Two optical sensors, one on each side, tell a robot's drive unit that the floor ends ahead. This bracket aims one. Dimensions are from the floor under the middle of the drive axle, with the robot half laden. A full load lowers the plate and the bumper by about 6 mm and tips them forward by half a degree; without load they ride as much higher and tip back.

- The beam must meet the floor 300 mm ahead of the axle, within 10 mm.
- It must pass under a bumper whose lower edge is 66 mm high and, in front of the sensors, 205 to 211 mm ahead. A collision pushes the bumper in by up to 30 mm, and stops the robot by itself.
- Mounting: the flat underside of a plate, 121 mm high, whose front edge is 153 mm ahead. It has two M4 threads, 147 mm ahead and 166 and 194 mm to the side.
- Sensor: body 18 x 22 mm and 16 mm deep, with ears 42 mm long overall and two 4.5 mm holes 32 mm apart.
- The tyre begins 75 mm ahead.
- Splashes and vibration.
- 600 a year.

The bumper leaves a narrow window, so the aim comes first. With its eye 96 mm high and 121 mm ahead, a sensor tilted 28° below level meets the floor 96/tan 28° = 181 mm farther on, at 302 mm. A full load draws that in to about 285 mm, and an empty robot moves it out to about 320 mm. Both miss the 10 mm, which holds only near half load. No other angle cures that: even with the steepest beam that clears the bumper, the load would shift the spot by 12 mm or more each way. So the tolerance must grow to 30 mm for the whole range of loads. The stop allows it: in a bend, at 0.5 m/s, the robot rolls 50 mm before a drop counts and 103 mm more until it stands, 153 mm of at least 270 mm. On the straight, two other sensors look farther ahead. The beam's line passes 14 mm under the bumper's edge. With the bumper pressed right in, the edge just meets the beam, but by then the robot is stopping anyway.

One fold gives that angle: a flat foot under the plate, and a leg that slopes down and back. The sensor sits behind the leg, ahead of the tyre, and looks through a 14 mm hole. The leg's sheet shields the rest of it.

The sheet is 3 mm galvanised steel, which gives M4 about four turns of thread. The two sensor holes are tapped, so no nuts stand beside the beam. The foot has 4.5 mm holes for screws from below, and the bracket is 46 mm wide to cover the sensor's ears. It is symmetrical, so one part serves both sides.

CAD program (build123d, mm):

```python
"""Drop bracket. The origin is the fold's outer corner, on the plate's underside: 134 ahead of the axle, 121 high and 180 to the side. -Y points ahead, Z up."""

import math
from build123d import *

NOSE_FRONT = -153
DROP_Y = -134
DROP_TILT = 28
DROP_EYE = 28
DROP_T = 3
DROP_W = 46
DROP_BEAM = 14
CLEARANCE = {3: 3.4, 4: 4.5, 5: 5.5, 6: 6.6, 8: 9, 10: 11}
X, Y, Z = Vector(1, 0, 0), Vector(0, 1, 0), Vector(0, 0, 1)
UNDER = (Align.CENTER, Align.CENTER, Align.MAX)
CUT = Mode.SUBTRACT


def at(x, y, z, way=Z, row=None):
    """A place whose own z points along way, and whose own x along row."""
    return Plane((x, y, z), x_dir=row or (Y if abs(way.X) > 0.9 else X), z_dir=way).location


def grid(dx, dy, z=0):
    """The corners of a rectangle, or the ends of a line if one size is 0."""
    return [Pos(x, y, z) for x in sorted({-dx / 2, dx / 2}) for y in sorted({-dy / 2, dy / 2})]


def each(frames, places):
    return [frame * place for frame in frames for place in places]


def lifted(places, z):
    return each(places, [Pos(0, 0, z)])


def holes(places, d, depth, above=0):
    """Holes that go in at each place, against its z."""
    with Locations(*lifted(places, above)):
        Cylinder(d / 2, depth + above, align=UNDER, mode=CUT)


def outline(*corners):
    """A face through corners (u, v) or (u, v, radius)."""
    turn = sum(a[0] * b[1] - b[0] * a[1] for a, b in zip(corners, corners[1:] + corners[:1]))
    with BuildSketch(mode=Mode.PRIVATE) as s:
        Polygon(*[c[:2] for c in corners[::1 if turn > 0 else -1]], align=None)
        for u, v, r in (c for c in corners if len(c) > 2):
            fillet(s.vertices().sort_by_distance((u, v, 0))[0], r)
    return s.sketch


def folded(points, t, r=None):
    """The section of a folded sheet: the metal lies left of the points, bent on an inside radius r."""
    r = r or t
    path = [Vector(p) for p in points]
    normals = [Z.cross(b - a).normalized() for a, b in zip(path, path[1:])]
    near, far = [], []
    for p, a, b in zip(path, normals[:1] + normals, normals + normals[-1:]):
        q, turn = p + (a + b) * (t / (1 + a.dot(b))), a.cross(b).Z
        radii = [(r + t,), (r,)][::1 if turn > 0 else -1] if abs(turn) > 1e-6 else [(), ()]
        near.append((p.X, p.Y, *radii[0]))
        far.append((q.X, q.Y, *radii[1]))
    return outline(*near, *far[::-1])


BRACKET_HOLES = each([at(0, -13, -DROP_T, -Z)], grid(28, 0))
DROP_SEAT = Rot(DROP_TILT - 90, 0, 0) * Pos(0, DROP_EYE) * Rot(0, 0, 90)
DROP_HOLES = grid(0, 32)

leg = DROP_EYE + 12
with BuildPart() as p:
    extrude(Plane.YZ * folded([(leg * math.sin(math.radians(DROP_TILT)), -leg * math.cos(math.radians(DROP_TILT))), (0, 0), (NOSE_FRONT - DROP_Y, 0)], DROP_T), DROP_W / 2, both=True)
    holes(BRACKET_HOLES, CLEARANCE[4], DROP_T)
    holes(each([DROP_SEAT], DROP_HOLES), 4, DROP_T)
    holes([DROP_SEAT], DROP_BEAM, DROP_T)

result = p.part
```
